The moving plate of a tray lift: guides and screw nut behind it, two carrying arms in front. Datum: the lift's middle, at the height of its belt drums' axes; y up.

- Two guide blocks, 44 x 100 mm, centred at x ±120, y 25, each with four M5 threads at ±16, ±25.
- Screw nut's bracket behind: M6 threads at x ±18, y 30.
- Arms 10 mm thick at x ±155, upright, ends from y -168 to 27, with M5 threads at y -148, -70 and 8.
- Trays stop against the front face, so nothing may stand out between the arms.
- An M8 x 1 sensor looks forward at x -78, y 38.5.
- Load: 650 N, 200 mm in front of it.
- 40 needed a year.

Everything meets on two parallel faces, so a flat plate does: 330 x 228 mm, 10 mm thick, 6061-T6. The load's 130 N m bends it just below the guide blocks: 130,000 / (330 x 10² / 6) = 24 MPa on average, and more near the arms.

It reaches from y -168 to 60, so each arm bears on it over its full depth, and it ends 5 mm outside the arms.

The eight M5 and two M6 screws into blocks and bracket are countersunk in front, which leaves the trays a smooth stop. The arms' screws come from behind through plain 5.5 mm holes; at x ±155 their heads clear the guide blocks.

The sensor's thread is tapped straight through the plate and needs no bracket.

The outline is laser-cut. The small holes are drilled in a jig, since countersinks and the thread need a second step anyway.

The part in OpenSCAD (millimetres):

```openscad
// Lift carriage. y is up from the drums' axes; z = 0 lies on the guide blocks, and the trays stop against the other face.

$fn = 96;
eps = 0.01;

CLEAR = [[3, 3.4], [4, 4.5], [5, 5.5], [6, 6.6], [8, 9], [10, 11], [12, 13.5]];
BOTH = [-1, 1];
TRAY_T = 8;
DRUM_D = 60;
BELT_T = 2;
BELT_R = DRUM_D / 2 + BELT_T;
LIFT_SINK = 5;
COLUMN_Y = 120;
CARRIAGE_T = 10;
LIFT_ARM_T = 10;
LIFT_ARM_Y = 150;
CARRIAGE_LOW = -168;
CARRIAGE_TOP = 60;
LIFT_ARM_SCREWS = [-148, -70, 8];
GUIDE_BLOCK_Z = 25;
BLOCK_SCREWS = [for (j = BOTH, k = BOTH) [j * 16, k * 25]];  // linear guide of size 20
BRACKET_LOW = 15;
NUT_BRACKET_H = 30;
NUT_BRACKET_SCREWS = 18;
HOME_SENSOR_Y = 78;
HOME_SENSOR_Z = BELT_R + (TRAY_T + LIFT_SINK) / 2;

NUT_BRACKET_Z = BRACKET_LOW + NUT_BRACKET_H / 2;

w = LIFT_ARM_Y + LIFT_ARM_T + 5;
t = CARRIAGE_T;

// Holes go down from z = 0.
module hole(d, depth) {
    translate([0, 0, -depth - eps])
        cylinder(d = d, h = depth + 2 * eps);
}

module lead_in(d, size) {
    translate([0, 0, -size])
        cylinder(r1 = d / 2, r2 = d / 2 + size + eps, h = size + eps);
}

module countersunk(d, depth) {
    clear = lookup(d, CLEAR);
    hole(clear, depth);
    lead_in(clear, 1.12 * d - clear / 2);
}

module oblong(x0, x1, y0, y1, r) {
    translate([x0 + r, y0 + r])
        offset(r = r)
            square([x1 - x0 - 2 * r, y1 - y0 - 2 * r]);
}

difference() {
    linear_extrude(t)
        oblong(-w, w, CARRIAGE_LOW, CARRIAGE_TOP, 4);

    for (k = BOTH, p = BLOCK_SCREWS)
        translate([k * COLUMN_Y + p[0], GUIDE_BLOCK_Z + p[1], t])
            countersunk(5, t);

    for (k = BOTH)
        translate([k * NUT_BRACKET_SCREWS, NUT_BRACKET_Z, t])
            countersunk(6, t);

    for (k = BOTH, y = LIFT_ARM_SCREWS)
        translate([k * (LIFT_ARM_Y + LIFT_ARM_T / 2), y, t])
            hole(lookup(5, CLEAR), t);

    translate([-HOME_SENSOR_Y, HOME_SENSOR_Z, t])
        hole(8, t);  // M8 x 1
}
```
